This rod links knob, springs, piston and ball in a 200 bar water valve. It slides down 2.5 mm to open the bypass. Heights are in mm from the valve's underside:

- Ball 10.32, centre at 33: touched after 0.5 of travel, then pushed with 1.37 kN.
- Ball's seat: 8.5 bore, from 34.5 to 41; the rod reaches the ball through it, and the bypass water rises round the rod.
- Piston: 8.1 hole from 53.5, 10 counterbore from 62 to 69; held by an M8 nut, 5 thick, below. It pushes down with 4.86 kN at proof.
- Body: 10 bore from 69 to 78.
- Stop washer: 10.5 bore, top at 80.5; ends the travel.
- Cross pin: 4 diameter, at 86.2.
- Disc springs: 12.2 bore, 91 to 128.4; pull up to 2.55 kN and rub.
- Spring guide: 8.4 hole; its floor must stop at 134.4.
- Knob: M8x1, 137.4 to 147.4; pulls 8.2 kN if forced; 200 N sideways.
- Seals: O-rings 6.75x1.78 in body and piston, the upper with a 1.3 back-up ring.

Make 20,000 yearly.

Water, sliding seals and rubbing discs lead to 420 stainless steel, turned from bar and ground, with the shank induction hardened to 54 HRC where the discs rub.

The rod is 9.95 mm in the body and piston. Its 7.1 mm grooves squeeze the O-rings by 19%. At 83 mm it widens to an 11.95 mm shank, which guides the discs. The foot of this shank meets the stop washer after 2.5 mm, and its top at 134.4 mm stops the spring guide.

Each M8 thread ends in a 6.4 mm relief. At 32 mm², the lower bears 151 MPa at proof and the upper 256 MPa if the knob is forced. That, and the upper groove under the side load, need tests. The 4 mm tip has a shallow 15° dish, so that it meets the ball on a ring and centres on it. Across the shank, a 4 mm hole takes the pin.

The model, in FreeCAD:

```python
"""Stem."""

import FreeCAD as App
import Part
from FreeCAD import Vector
from math import cos, radians, sin, tan

BREAK, FINE_BREAK, PLAY = 0.3, 0.15, 0.05  # edge breaks, the fine one at narrow bearing faces; sliding fits
TAN30, POINT = tan(radians(30)), tan(radians(31)) / 2  # chamfers; a drill's point, in diameters
THIN_GROOVE = 2.4
BACKUP_T = 1.3
M8_D, M8_FINE_PITCH = 8, 1
START = 0.7  # a thread's chamfer, in pitches
NECK_TOP = 89
SEAT_Z = 34.5
BORE_TOP = 69
STEM_BORE_D = 10
WELL_Z = 78
BALL_D = 10.32
SEAT_MOUTH_D = 10
SEAT_CONE = radians(25)  # from the axis; the ball seals on a circle of 9.35
BALL_Z = SEAT_Z + SEAT_MOUTH_D / 2 / tan(SEAT_CONE) - BALL_D / 2 / sin(SEAT_CONE)
DISCS = 20
DISC_SET = 1.82  # of 2.05 free; the stroke takes a disc from 42 to 65% of flat, and from 740 to 1200 MPa
SHIM_ID = 12
SHIM_T = 1
PLATE_T = 2
GUIDE_CUP = 6
GUIDE_FLOOR = 1.5
THRUST_T = 1.5
NEST = 0.7
GUIDE_H = GUIDE_CUP + GUIDE_FLOOR + NEST
PACK_Z = NECK_TOP + PLATE_T
GUIDE_Z = PACK_Z + DISCS * DISC_SET + SHIM_T
THRUST_Z = GUIDE_Z + GUIDE_H - NEST
INSERT_Z, INSERT_L = THRUST_Z + THRUST_T, 10  # 5.4 of it is still engaged when the discs are slack
PISTON_L = 15.5
PISTON_CUP = 7
PISTON_Z = BORE_TOP - PISTON_L
NUT_H = 5
STROKE, TIP_GAP, TIP_D = 2.5, 0.5, 4
DISH_D, DISH_SLOPE, CENTRE_D, CENTRE_L = 3.2, radians(15), 2, 1  # the tip meets the ball on a ring
DISH = DISH_D / 2 * tan(DISH_SLOPE)
STEM_D, TIP_Z = STEM_BORE_D - PLAY, BALL_Z + BALL_D / 2 / cos(DISH_SLOPE) - DISH + TIP_GAP
SHANK_D, SHANK_LEAD = SHIM_ID - PLAY, 0.8  # guides the discs; the top one stays on it with the pack slack and the stem down
WASHER_T = 2.5
STEM_THREAD_Z, STEM_COLLAR_Z = PISTON_Z - NUT_H - 1.5, BORE_TOP - PISTON_CUP
SHANK_Z = WELL_Z + WASHER_T + STROKE  # the shank's foot lands on the stop washer
STEM_SHOULDER_Z, STEM_TOP = GUIDE_Z + GUIDE_CUP, INSERT_Z + INSERT_L
STEM_GROOVE_D, LOW_GROOVE_Z, HIGH_GROOVE_Z = 7.1, 63.5, 72
STEM_RELIEF_D, GRIND_RELIEF_D, STEM_RELIEF = 6.4, 9.5, 2
PIN_D = 4
PIN_Z = SHANK_Z + 3.2


def turned(outline):
    """Revolves a closed outline of (radius, height) about the z axis."""
    points = [Vector(r, 0, z) for r, z in outline]
    face = Part.Face(Part.makePolygon(points + points[:1]))
    return face.revolve(Vector(0, 0, 0), Vector(0, 0, 1), 360)


def groove(d, z, width):
    """The ring to cut for a groove down to diameter d, from z upward."""
    foot = Vector(0, 0, z)
    return Part.makeCylinder(d, width, foot).cut(Part.makeCylinder(d / 2, width, foot))


def stem_outline():
    """From the tip that pushes the ball to the knob's thread, at the heights that it has in the valve."""
    tip, thread, rod, shank, c = TIP_D / 2, M8_D / 2, STEM_D / 2, SHANK_D / 2, START * M8_FINE_PITCH
    return [(0, TIP_Z), (tip - BREAK, TIP_Z), (tip, TIP_Z + BREAK), (tip, STEM_THREAD_Z - (thread - tip)), (thread, STEM_THREAD_Z), (thread, STEM_COLLAR_Z),
            (rod - FINE_BREAK, STEM_COLLAR_Z), (rod, STEM_COLLAR_Z + FINE_BREAK), (rod, SHANK_Z),
            (shank - FINE_BREAK, SHANK_Z), (shank, SHANK_Z + FINE_BREAK), (shank, STEM_SHOULDER_Z - SHANK_LEAD / TAN30), (shank - SHANK_LEAD, STEM_SHOULDER_Z),
            (thread, STEM_SHOULDER_Z), (thread, STEM_TOP - c), (thread - c, STEM_TOP), (0, STEM_TOP)]


dish = turned([(0, TIP_Z), (DISH_D / 2, TIP_Z), (0, TIP_Z + DISH)])
centre = turned([(0, TIP_Z), (CENTRE_D / 2, TIP_Z), (CENTRE_D / 2, TIP_Z + CENTRE_L), (0, TIP_Z + CENTRE_L + POINT * CENTRE_D)])
pin_hole = Part.makeCylinder(PIN_D / 2, 2 * SHANK_D, Vector(-SHANK_D, 0, PIN_Z), Vector(1, 0, 0))

stem = (
    turned(stem_outline())
    .cut(dish)
    .cut(centre)
    .cut(groove(STEM_GROOVE_D, LOW_GROOVE_Z, THIN_GROOVE))
    .cut(groove(STEM_GROOVE_D, HIGH_GROOVE_Z, THIN_GROOVE + BACKUP_T))
    .cut(groove(STEM_RELIEF_D, STEM_COLLAR_Z - STEM_RELIEF, STEM_RELIEF))
    .cut(groove(STEM_RELIEF_D, STEM_SHOULDER_Z, STEM_RELIEF))
    .cut(groove(GRIND_RELIEF_D, SHANK_Z - STEM_RELIEF, STEM_RELIEF))
    .cut(pin_hole)
    .removeSplitter()
)

result = stem
Part.show(result)
```
